Between a motor shaft and its encoder spindle, this piece must pass on the rotation without play while the two axes lie up to about 0.1 mm apart. Two steel hubs of 20 mm diameter face each other with a 4 mm gap. Each has two opposite tongues, 3 mm wide and 3.2 mm high, from 6 to 10 mm radius, and the hubs' tongues are square to each other. The encoder resolves 1.24 arcseconds, so any backlash shows. It runs at up to 4,000 rpm near 100 C and is pushed on blind when the encoder is fitted. Plan for 20,000 a year.

Plain slots would need clearance to slide, and that clearance would be backlash. Here one flank of each of the four slots is a springy jaw, freed by two slits.

Two nibs leave 2.85 mm for a 3 mm tongue, so the jaw bends by 0.15 mm and presses with an estimated 6 N. It thins from 1.3 mm at the root to about 0.8 at the rim, which spreads the bending. At the root, 6 N over 6.4 mm gives about 45 MPa, modest for PPS with 40% glass, which also stays stiff near 100 C.

The nibs slope from both faces to a 0.6 mm flat, so the tongues open the jaws by themselves. The disc is 20 mm across and 3 mm thick, with 0.5 mm to each hub. The slots reach in to 5.5 mm radius, which lets the tongues slide. It is injection-moulded, parted midway over the nibs.

The part in FreeCAD (millimetres):

```python
"""Coupling slider. Origin in its middle. Two slits free one flank of each slot as a jaw."""

import FreeCAD as App
import Part
from FreeCAD import Vector

LEAD_IN = 0.5
COUPLING_D = 20
DOG_W = 3
DOG_IN = 6
SLIDER_T = 3
JAW_T, JAW_ROOT, JAW_GRIP = 1.3, 2, 0.15  # a springy jaw in each slot presses the dog with 6 N, so there is no backlash
JAW_SLIT, JAW_TAPER = 1.1, 3.8  # the jaw thins toward its tip, so that it bends all along
NIB_AT, NIB_W, NIB_H, NIB_FLAT = 8.4, 1, 0.3, 0.6  # the dog lies between two ramped nibs

Z = Vector(0, 0, 1)


def polar(shape):
    return [shape.rotated(Vector(0, 0, 0), Z, turn) for turn in (0, 90, 180, 270)]


flank = DOG_W / 2 + NIB_H
slot_x = DOG_IN - LEAD_IN
slot = Part.makeBox(COUPLING_D / 2, 2 * flank, SLIDER_T, Vector(slot_x, -flank, -SLIDER_T / 2))
corner = [
    e for e in slot.Edges
    if abs(e.CenterOfMass.x - slot_x) < 1e-4 and abs(e.CenterOfMass.y + flank) < 1e-4
]
slot = slot.makeFillet(LEAD_IN, corner)

# a slit with its round end at the origin, open past the rim
r = JAW_SLIT / 2
slit_profile = Part.Wire([
    Part.Arc(Vector(r, r, 0), Vector(0, 0, 0), Vector(r, -r, 0)).toShape(),
    Part.LineSegment(Vector(r, -r, 0), Vector(COUPLING_D, -r, 0)).toShape(),
    Part.LineSegment(Vector(COUPLING_D, -r, 0), Vector(COUPLING_D, r, 0)).toShape(),
    Part.LineSegment(Vector(COUPLING_D, r, 0), Vector(r, r, 0)).toShape(),
])
slit = Part.Face(slit_profile).extrude(Vector(0, 0, SLIDER_T))
slits = []
for y, turn in ((flank - JAW_SLIT / 2, 0), (flank + JAW_T + JAW_SLIT / 2, -JAW_TAPER)):
    place = App.Placement(Vector(JAW_ROOT, y, -SLIDER_T / 2), App.Rotation(Z, turn))
    slits.append(slit.transformed(place.toMatrix()))
slot = slot.fuse(slits[0]).removeSplitter()

nibs = []
for side, high in ((-1, NIB_H), (1, NIB_H + JAW_GRIP)):
    base, top = side * flank, side * (flank - high)
    profile = Part.makePolygon([
        Vector(NIB_AT, base, -SLIDER_T / 2),
        Vector(NIB_AT, base, SLIDER_T / 2),
        Vector(NIB_AT, top, NIB_FLAT / 2),
        Vector(NIB_AT, top, -NIB_FLAT / 2),
        Vector(NIB_AT, base, -SLIDER_T / 2),
    ])
    nibs.append(Part.Face(profile).extrude(Vector(NIB_W, 0, 0)))

slider = Part.makeCylinder(COUPLING_D / 2, SLIDER_T, Vector(0, 0, -SLIDER_T / 2))
for tool in (slot, slits[1]):
    slider = slider.cut(polar(tool))
for nib in nibs:
    slider = slider.fuse(polar(nib))

result = slider.removeSplitter()
Part.show(result)
```
